Most control gear of a welding desk, about 3.3 kg, sits on this carrier, which goes in through a 480 by 410 mm rear opening. Positions are in mm from its centre, seen from that opening, x right and y up.

Two upright bars stand behind it at x ±210, with M6 threads at y ±165 and 5 mm pins at y 140 to hang it on. Units take 3.5 mm tapping screws:
- four drivers at x -170, -115, -60 and -5, y 105, screws ±56 in y;
- supplies at (-95, -100), screws ±75, ±63.5, and (120, -100), screws ±60, ±55;
- contactor (-100, 3), two screws, at (-16, -33) and (16, 33) from there;
- relay (50, 5), screws ±68 in x;
- fuses (162, 3), screws ±28 in x.

A circuit board at (115, 100) stands on five pressed-in standoffs, at its centre and ±70, ±45. An M6 earth stud sits at (30, -165). Yearly need: 200.

The carrier must pass the opening, hang by itself while it is being screwed on, and make a good earth. A flat sheet of 450 by 380 mm leaves 15 mm on every side of the opening. I cut it by laser from 1.9 mm galvanised steel, which needs no paint, so the earth stud and the metal cases touch bare zinc.

The two 5.5 mm holes slip over the pins and take the weight. The four 7 mm holes at the corners then leave the M6 screws some play. The units' 22 holes are 2.9 mm pilots, so tapping screws cut their own thread from the front and nobody has to reach behind the plate. Pilots of 2.7 mm would be about 0.2 mm too small: the screw's core alone is about 2.6 mm, so in 1.9 mm steel screws might jam or shear off. The standoffs have 4.2 mm holes and the stud a 6 mm one, both for pressing in. There are no bends: the bars support both edges, and the load is only about 32 N.

The model, in CadQuery:

```python
"""Gear plate."""

import cadquery as cq


def four(a, b):
    """The corners of a hole pattern about the origin."""
    return [(i * a, j * b) for i in (-1, 1) for j in (-1, 1)]


CLEARANCE = {2: 2.4, 3: 3.4, 4: 4.5, 5: 5.5, 6: 6.6, 8: 9}
TAPPING_PILOT = 2.9  # for ST3.5 screws in 1.9 steel
GEAR_PLATE = (450, 380, 1.9)
GEAR_PLATE_SCREWS = four(210, 165)
GEAR_PINS = [(-210, 140), (210, 140)]  # the plate hangs on them while its screws go in
DRIVERS, DRIVER_SCREWS = [(-170 + 55 * k, 105) for k in range(4)], [(0, -56), (0, 56)]
MOTOR_SUPPLY, MOTOR_SUPPLY_SCREWS = (-95, -100), four(75, 63.5)
LOGIC_SUPPLY, LOGIC_SUPPLY_SCREWS = (120, -100), four(60, 55)
CONTACTOR, CONTACTOR_SCREWS = (-100, 3), [(-16, -33), (16, 33)]
SAFETY_RELAY, SAFETY_RELAY_SCREWS = (50, 5), [(-68, 0), (68, 0)]
FUSE_BLOCK = (162, 3)
FUSE_BLOCK_SCREWS = [(-28, 0), (28, 0)]
GEAR_UNITS = {  # all are screwed on from the front, the side of the rear opening
    "Stepper driver": (DRIVERS, DRIVER_SCREWS),
    "Motor supply": ([MOTOR_SUPPLY], MOTOR_SUPPLY_SCREWS),
    "Logic supply": ([LOGIC_SUPPLY], LOGIC_SUPPLY_SCREWS),
    "Contactor": ([CONTACTOR], CONTACTOR_SCREWS),
    "Safety relay": ([SAFETY_RELAY], SAFETY_RELAY_SCREWS),
    "Fuse block": ([FUSE_BLOCK], FUSE_BLOCK_SCREWS),
}
BOARD_AT = (115, 100)
BOARD_SCREWS = [*four(70, 45), (0, 0)]
EARTH_STUD = (30, -165)


def about(centre, spots):
    return [(centre[0] + a, centre[1] + b) for a, b in spots]


result = (
    cq.Workplane("XY")
    .box(*GEAR_PLATE, centered=(True, True, False))
    .edges("|Z")
    .fillet(5)
    .faces(">Z")
    .workplane(origin=(0, 0, 0))
    .pushPoints(GEAR_PLATE_SCREWS)
    .hole(7)
    .pushPoints(GEAR_PINS)
    .hole(CLEARANCE[5])
    .pushPoints([p for places, screws in GEAR_UNITS.values() for at in places for p in about(at, screws)])
    .hole(TAPPING_PILOT)
    .pushPoints(about(BOARD_AT, BOARD_SCREWS))
    .hole(4.2)
    .pushPoints([EARTH_STUD])
    .hole(6)
)
```
